A sprayer's boom arm swings back when it meets a pole, and needs a bearing at its pivot. The pivot is an upright stainless shoulder screw, 7.96 mm in diameter. The arm ends in a solid steel heel, 20 mm high, with a 12 mm reamed hole through it. A nylon washer, 13 mm in outside diameter, lies against the heel above and below, and the bearing mustn't stand proud of either face.

The arm weighs 0.7 kg, with its centre of mass 250 mm out, and jolts to 3 g. A return spring adds up to 94 N across the pivot. It turns through 90 degrees, slowly and not often, in rain and spray, and nobody will grease it. 40 are needed each year.

Bare steel on the screw would rust and seize without grease, so the heel gets a brass sleeve. At 3 g the arm tips on its pivot with 0.7 × 9.81 × 3 × 0.25 = 5.2 N m. Over an 8 mm bore 19.8 mm long, the edge pressure is 6 × 5,200 / (8 × 19.8²) = 10 MPa, and the spring adds 0.6. C360 carries that easily, and it turns well.

The sleeve is nearly as long as the heel is high, because length counts squared against tipping. The full 20 mm would leave nothing for tolerance: a heel of 20 mm bright bar may measure only 19.87 mm, and the sleeve would then stand 0.13 mm proud. So it is 19.8 mm long, +0/−0.1, which is at least 0.07 mm less than the heel. It is bonded in with the heel flat on a plate, so that neither end stands proud. The bore is reamed to 8 mm, which leaves 0.04 mm on the screw. The outside is 11.94 mm, so there is a 0.06 mm gap for retaining compound, and no press fit closes the bore. A 0.3 mm chamfer at one end leads it in. It is turned, parted and faced to length.

The model, in build123d:

```python
"""Pivot sleeve."""

from build123d import *

SLEEVE_L = 19.8  # +0/-0.1, so that it never stands proud of a heel of 20 mm bright bar
PIVOT_HOLE = 8
SLEEVE_D, SLEEVE_PLAY, SLEEVE_CHAMFER = 12, 0.06, 0.3  # bonded in with retaining compound


def half_section(*points):
    """The closed outline (radius, z) of a round piece, to be revolved about z."""
    with BuildSketch(Plane.XZ) as outline:
        Polygon(*points, align=None)
    return outline.sketch


bore, outside = PIVOT_HOLE / 2, (SLEEVE_D - SLEEVE_PLAY) / 2
with BuildPart() as part:
    revolve(half_section((bore, 0), (outside, 0), (outside, SLEEVE_L - SLEEVE_CHAMFER), (outside - SLEEVE_CHAMFER, SLEEVE_L), (bore, SLEEVE_L)))

result = part.part
```
